We need the front end of a servo motor, 6,000 a year. It bolts the motor to a machine and carries the fixed bearing. Distances run back from the flange face.

- Machine: pilot 95 j6, 3 mm high; four M8 screws on a 115 mm circle, at 45°
- Motor housing: end face at 14 mm, bore 84 H7, O-ring 80 x 2. Eight M4 cap screws at (±44.5, ±28.5) and (±28.5, ±44.5) go in from the front and must lie below the flange face.
- Bearing 35 x 11 mm, rear face at 21 mm. A plate behind it clamps the outer ring with three M4 screws from the front, on a 44 mm circle at 90°, 210° and 330°, each on a 1 mm sealing ring.
- Shaft seal 32 x 5 mm, back at 8.5 mm

The bearing carries 465 N across the shaft. Peak torque is 12 Nm. The joint must meet IP67 up to 100 °C. Stay within a 110 mm square centred on the axis.

One piece carries pilot, bearing and seal, so turning can keep them true to each other. The many pockets suit pressure die casting in A380; only seats, joint faces and holes are machined.

The flange is 100 mm square and 14 mm thick. A recess 83 mm across and 10.5 mm deep thins its middle to a floor of about 4 mm. A 40 mm hub with three lobes for the clamp screws stands in it, tied to the rim by three 2 mm ribs.

The bearing seat is 10.7 mm deep. The 11 mm bearing stands 0.3 mm proud, so the clamp plate bears on the ring and not on the casting. A 1.5 mm web separates bearing and seal and stops both.

Housing screws sit in open pockets 8.5 mm deep, with 5.5 mm of metal under each head; the heads end 4.5 mm below the face. The spigot's groove leaves 1.55 mm for the 2 mm O-ring.

CAD program (FreeCAD, mm):

```python
"""Front shield. z = 0 is the flange face and z points to the machine, so distances back from the face are negative."""

import math
import FreeCAD as App
import Part
from FreeCAD import Vector

FRAME = 100                     # over the flats
EDGE_R = 1.5
FLANGE_T, EAR_R = 14, 9
TIE_FAR, TIE_NEAR = 44.5, 28.5  # housing screws, from the axis
SIDE_TIES = [(i * TIE_FAR, j * TIE_NEAR) for i, j in ((1, 1), (-1, 1), (-1, -1), (1, -1))]
TOP_TIES = [(y, x) for x, y in SIDE_TIES]
STOCK = 0.5
CORE_DRAFT = 3
LEAD = 0.5                      # lead-in chamfers
M4_CLEAR = 4.5
SPIGOT_L, SPIGOT_PLAY = 7, 0.02         # g6 in H7, since the shield carries a bearing
FRONT_SEAT_D = 84
GLAND_AT = 2
GLAND_W = 2.7
GLAND_DEEP = 1.55
BOLT_CIRCLE, BOLT_HOLE = 115, 9
BOLTS = [(BOLT_CIRCLE / 2 * math.cos(math.radians(a)), BOLT_CIRCLE / 2 * math.sin(math.radians(a))) for a in (45, 135, 225, 315)]
PILOT_D, PILOT_H = 95, 3
FLANGE_DRAFT = 1.3
EDGE_BREAK = 0.3                # both mouths of the mounting holes
POCKET_W, POCKET_DEEP = 8.4, 8.5
CORNER_CORE_R = 46              # pockets in the back of the rim
RECESS_D, RECESS_DEEP, RECESS_R = 83, 10.5, 6
HUB_D, HUB_Z, LOBE_R, HUB_BLEND = 40, -1, 6.5, 6
RIB_W, RIB_BOSS_D, RIB_ANGLE = 2, 4.5, 30
RETAINER_CIRCLE, RETAINER_ANGLE = 44, 90
RETAINER_SCREWS = [(RETAINER_CIRCLE / 2 * math.cos(math.radians(RETAINER_ANGLE + a)), RETAINER_CIRCLE / 2 * math.sin(math.radians(RETAINER_ANGLE + a))) for a in (0, 120, 240)]
CBORE_D, CBORE_Z = 8, -7
SEAL_D = 32
SEAL_Z = -8.5
WEB_D = 30
BOSS_D, BOSS_GAP = 43, 0.3      # the bearing stands proud of its boss, so the retainer clamps it
RETAINER_LOBE_R = 7
BEARING_D = 35
BEARING_W = 11
X_FRONT_BEARING = -21           # the bearing's rear face
VOID_WALL = 2.5
Z_AXIS = Vector(0, 0, 0), Vector(0, 0, 1)


def slope(length, angle):
    return length * math.tan(math.radians(angle))


def section(*points, blend=0, at=()):
    """Half a section through z, from (radius, z) points; the corners numbered in "at" are rounded."""
    points = [Vector(radius, 0, z) for radius, z in points]
    runs = []
    for k, corner in enumerate(points):
        if k not in at:
            runs.append([corner])
            continue
        back = (points[k - 1] - corner).normalize()
        ahead = (points[(k + 1) % len(points)] - corner).normalize()
        half = back.getAngle(ahead) / 2
        start = corner + back * (blend / math.tan(half))
        end = corner + ahead * (blend / math.tan(half))
        middle = corner + (back + ahead).normalize() * (blend / math.sin(half) - blend)
        runs.append([start, middle, end])
    edges = []
    for run, after in zip(runs, runs[1:] + runs[:1]):
        if len(run) == 3:
            edges.append(Part.Arc(*run).toShape())
        edges.append(Part.LineSegment(run[-1], after[0]).toShape())
    return Part.Face(Part.Wire(edges))


def outline(arcs, z, grow=0):
    """A closed outline of tangent arcs (x, y, radius), anticlockwise. Hollow arcs have a negative radius; lines join arcs that don't touch."""
    normals = []
    for (x1, y1, r1), (x2, y2, r2) in zip(arcs, arcs[1:] + arcs[:1]):
        lean = (r1 - r2) / math.hypot(x2 - x1, y2 - y1)
        if abs(abs(lean) - 1) < 1e-9:       # the arcs touch
            lean = round(lean)
        normals.append(math.atan2(y2 - y1, x2 - x1) - math.acos(lean))
    runs = []
    for k, (x, y, r) in enumerate(arcs):
        start, end = normals[k - 1], normals[k]
        sweep = (end - start) % (2 * math.pi) if r > 0 else -((start - end) % (2 * math.pi))
        runs.append([Vector(x + (r + grow) * math.cos(a), y + (r + grow) * math.sin(a), z) for a in (start, start + sweep / 2, start + sweep)])
    edges = []
    for run, after in zip(runs, runs[1:] + runs[:1]):
        edges.append(Part.Arc(*run).toShape())
        if (after[0] - run[2]).Length > 1e-5:
            edges.append(Part.LineSegment(run[2], after[0]).toShape())
    return Part.Wire(edges)


def drafted(arcs, z, height, draft):
    """A solid on an outline at z, which narrows by the draft along its height."""
    return Part.makeLoft([outline(arcs, z), outline(arcs, z + height, -slope(abs(height), draft))], True, True)


def pin(x, y, r, z, height, draft):
    """A round drafted solid."""
    return Part.makeCone(r, r - slope(abs(height), draft), abs(height), Vector(x, y, z), Vector(0, 0, height))


def hollow(first, second, r):
    """The hollow arc that blends one round into the next."""
    (x1, y1, r1), (x2, y2, r2) = first, second
    a, b, apart = r1 + r, r2 + r, math.hypot(x2 - x1, y2 - y1)
    angle = math.atan2(y2 - y1, x2 - x1) - math.acos((a ** 2 + apart ** 2 - b ** 2) / (2 * a * apart))
    return x1 + a * math.cos(angle), y1 + a * math.sin(angle), -r


def trefoil(d, lobe_r):
    """A hub with a lobe for each bearing screw."""
    hub, arcs = (0, 0, d / 2), []
    for x, y in RETAINER_SCREWS:
        lobe = (x, y, lobe_r)
        arcs += [hub, hollow(hub, lobe, HUB_BLEND), lobe, hollow(lobe, hub, HUB_BLEND)]
    return arcs


def rib(angle, blend=3):
    """A rib with an ejector boss at each end, out from the hub and back to it."""
    hub = (0, 0, HUB_D / 2)
    near = (HUB_D / 2 + 0.5, 0, RIB_BOSS_D / 2)
    far = (RECESS_D / 2 - 0.5, 0, RIB_BOSS_D / 2)
    side = RIB_W / 2 + blend
    reach = math.sqrt((RIB_BOSS_D / 2 + blend) ** 2 - side ** 2)
    x1, x2 = near[0] + reach, far[0] - reach
    arcs = [hub, hollow(hub, near, blend), near, (x1, -side, -blend), (x2, -side, -blend), far,
            (x2, side, -blend), (x1, side, -blend), near, hollow(near, hub, blend)]
    c, s = math.cos(math.radians(angle)), math.sin(math.radians(angle))
    return [(x * c - y * s, x * s + y * c, r) for x, y, r in arcs]


def spigot_line(seat, z, way):
    """A spigot with its O-ring groove, from the shoulder at z to its end."""
    r = (seat - SPIGOT_PLAY) / 2
    steps = [(r, 0), (r, GLAND_AT), (seat / 2 - GLAND_DEEP, GLAND_AT), (seat / 2 - GLAND_DEEP, GLAND_AT + GLAND_W), (r, GLAND_AT + GLAND_W),
             (r, SPIGOT_L - LEAD), (r - LEAD, SPIGOT_L)]
    return [(radius, z + way * along) for radius, along in steps]


def spigot_cut(seat, z, way):
    """What the lathe takes off a shield's seating face and spigot."""
    beyond = z + way * (SPIGOT_L + 2)
    return section((FRAME, z), *spigot_line(seat, z, way), (seat / 2 - 6, z + way * SPIGOT_L), (seat / 2 - 6, beyond), (FRAME, beyond))


def cast_spigot(seat, z, way, stock=STOCK):
    """A spigot as cast, blended into the face outside it and into the floor inside it."""
    root, tip, below = z + way * stock, z + way * (SPIGOT_L + stock), z + way * (stock - 0.2)
    lean, blend = slope(SPIGOT_L, CORE_DRAFT + 1), 1.3 * stock
    outer, inner = seat / 2 + stock + lean / 2, seat / 2 - 4 - lean
    return section((outer + blend, below), (outer + blend, root), (outer, root), (seat / 2 + stock, tip), (seat / 2 - 4, tip), (inner, root),
                   (inner - blend, root), (inner - blend, below), blend=blend, at=[2, 5])


Z_BEARING_SEAT = X_FRONT_BEARING + BEARING_W
Z_BOSS = X_FRONT_BEARING + BOSS_GAP
FRONT_PARTING = -FLANGE_T - STOCK


def front_shield_cores():
    """What the rear half of the die forms: the bearing's seat, the screw holes, and pockets in the thick rim."""
    r = BEARING_D / 2 - STOCK
    cores = [section((0, Z_BOSS - STOCK), (r + 0.25, Z_BOSS - STOCK), (r - 0.3, Z_BEARING_SEAT - STOCK), (0, Z_BEARING_SEAT - STOCK), blend=0.8, at=[2]).revolve(*Z_AXIS)]
    for x, y in RETAINER_SCREWS:
        cores.append(pin(x, y, M4_CLEAR / 2 - 0.15, Z_BOSS - STOCK, CBORE_Z + 2 * STOCK - Z_BOSS, 2.5))
    # A pocket behind each flat
    inside = FRONT_SEAT_D / 2 + 1.5
    x, y = FRAME / 2 - VOID_WALL - EDGE_R, TIE_NEAR - 6.5 - EDGE_R
    x_in = math.sqrt((inside + EDGE_R) ** 2 - y ** 2)
    flat = [(x, -y, EDGE_R), (x, y, EDGE_R), (x_in, y, EDGE_R), (0, 0, -inside), (x_in, -y, EDGE_R)]
    # and a curved one in each corner
    first, last = [(CORNER_CORE_R * math.cos(math.radians(a)), CORNER_CORE_R * math.sin(math.radians(a)), 2.2) for a in (41, 49)]
    corner = [(0, 0, CORNER_CORE_R + 2.2), last, (0, 0, -(CORNER_CORE_R - 2.2)), first]
    for arcs in (flat, corner):
        core = drafted(arcs, FRONT_PARTING, RECESS_DEEP, CORE_DRAFT)
        core = core.makeFillet(0.8, [e for e in core.Edges if abs(e.CenterOfMass.z - FRONT_PARTING - RECESS_DEEP) < 0.1])
        cores += [core.rotated(*Z_AXIS, turn) for turn in (0, 90, 180, 270)]
    return cores


def front_shield_casting():
    top, r = PILOT_H + STOCK, RECESS_D / 2
    # Hub, and three ribs with an ejector boss at each end
    hub, arcs = trefoil(HUB_D, LOBE_R), []
    for k in range(3):
        arcs += hub[4 * k:4 * k + 4] + rib(RIB_ANGLE + 120 * (k + 1))
    spokes = drafted(arcs, HUB_Z, -RECESS_DEEP - HUB_Z, -CORE_DRAFT)
    # Hub and ribs run out into the floor
    spokes = spokes.fuse(Part.makeCylinder(RECESS_D, 1, Vector(0, 0, -RECESS_DEEP - 1))).removeSplitter()
    spokes = spokes.makeFillet(EDGE_R, [e for e in spokes.Edges if abs(e.CenterOfMass.z + RECESS_DEEP) < 0.01 and e.Length < RECESS_D])
    recess = section((0, top), (r, top), (r - slope(top + RECESS_DEEP, CORE_DRAFT), -RECESS_DEEP), (0, -RECESS_DEEP), blend=RECESS_R, at=[2]).revolve(*Z_AXIS)
    recess = recess.cut(spokes)

    ear = FRAME / 2 - EAR_R
    flange = drafted([(ear, -ear, EAR_R), (ear, ear, EAR_R), (-ear, ear, EAR_R), (-ear, -ear, EAR_R)], FRONT_PARTING, FLANGE_T + 2 * STOCK, FLANGE_DRAFT)
    pilot = pin(0, 0, PILOT_D / 2 + STOCK + 0.2, STOCK, PILOT_H, CORE_DRAFT)
    spigot = cast_spigot(FRONT_SEAT_D, -FLANGE_T, -1).revolve(*Z_AXIS)
    boss = drafted(trefoil(BOSS_D, RETAINER_LOBE_R), FRONT_PARTING, Z_BOSS - STOCK - FRONT_PARTING, CORE_DRAFT)
    casting = flange.fuse(pilot).fuse(spigot).fuse(boss).removeSplitter()
    boss_root = [e for e in casting.Edges if abs(e.CenterOfMass.z - FRONT_PARTING) < 0.01
                 and all(math.hypot(v.X, v.Y) < RETAINER_CIRCLE / 2 + RETAINER_LOBE_R + 1 for v in e.Vertexes)]
    casting = casting.makeFillet(1, boss_root)
    casting = casting.cut(recess)
    # Open pockets for the heads of the housing screws
    slots = [[(x, y, POCKET_W / 2), (x + math.copysign(10, x), y, POCKET_W / 2)] for x, y in SIDE_TIES]
    slots += [[(x, y, POCKET_W / 2), (x, y + math.copysign(10, y), POCKET_W / 2)] for x, y in TOP_TIES]
    casting = casting.cut([drafted(slot, -POCKET_DEEP, POCKET_DEEP + STOCK, -CORE_DRAFT - 0.5) for slot in slots])
    # Cored bores and holes
    casting = casting.cut(front_shield_cores())
    seal, web = SEAL_D / 2 - STOCK, WEB_D / 2 - STOCK
    casting = casting.cut(section((0, HUB_Z), (seal + 0.2, HUB_Z), (seal - 0.3, SEAL_Z + STOCK), (web, SEAL_Z + STOCK), (web - 0.3, Z_BEARING_SEAT - STOCK), (0, Z_BEARING_SEAT - STOCK),
                                  blend=0.6, at=[2]).revolve(*Z_AXIS))
    holes = [pin(x, y, BOLT_HOLE / 2 - 0.25, STOCK, FRONT_PARTING - STOCK, 2.5) for x, y in BOLTS]
    holes += [pin(x, y, CBORE_D / 2 - 0.3, HUB_Z, CBORE_Z + STOCK - HUB_Z, 5) for x, y in RETAINER_SCREWS]
    return casting.cut(holes)


shield = front_shield_casting()
# Flange face and pilot
r, beyond = PILOT_D / 2, PILOT_H + 2
shield = shield.cut(section((FRAME, 0), (r, 0), (r, PILOT_H - LEAD), (r - LEAD, PILOT_H), (HUB_D / 2, PILOT_H), (HUB_D / 2, beyond), (FRAME, beyond)).revolve(*Z_AXIS))
shield = shield.cut(spigot_cut(FRONT_SEAT_D, -FLANGE_T, -1).revolve(*Z_AXIS))
# Seal bore, web, bearing seat and the face of its boss
seal, seat, boss = SEAL_D / 2, BEARING_D / 2, RETAINER_CIRCLE / 2 + RETAINER_LOBE_R + 1
shield = shield.cut(section((0, HUB_Z), (seal + LEAD, HUB_Z), (seal, HUB_Z - LEAD), (seal, SEAL_Z), (WEB_D / 2, SEAL_Z), (WEB_D / 2, Z_BEARING_SEAT), (seat, Z_BEARING_SEAT),
                            (seat, Z_BOSS + LEAD), (seat + LEAD, Z_BOSS), (boss, Z_BOSS), (boss, Z_BOSS - 2), (0, Z_BOSS - 2)).revolve(*Z_AXIS))
shield = shield.cut([Part.makeCylinder(BOLT_HOLE / 2, FLANGE_T + 2, Vector(x, y, -FLANGE_T - 1)) for x, y in BOLTS]).removeSplitter()
mouths = [e for e in shield.Edges if type(e.Curve) is Part.Circle and abs(e.Curve.Radius - BOLT_HOLE / 2) < 1e-5
          and abs(math.hypot(e.Curve.Center.x, e.Curve.Center.y) - BOLT_CIRCLE / 2) < 0.01]
shield = shield.makeChamfer(EDGE_BREAK, mouths)
shield = shield.cut([Part.makeCylinder(M4_CLEAR / 2, FLANGE_T + 2, Vector(x, y, -FLANGE_T - 1)) for x, y in SIDE_TIES + TOP_TIES])
for x, y in RETAINER_SCREWS:
    hole = Part.makeCylinder(M4_CLEAR / 2, 1 - X_FRONT_BEARING, Vector(x, y, X_FRONT_BEARING - 1))
    shield = shield.cut(hole).cut(Part.makeCylinder(CBORE_D / 2, -CBORE_Z, Vector(x, y, CBORE_Z)))

result = shield.removeSplitter()
Part.show(result)
```
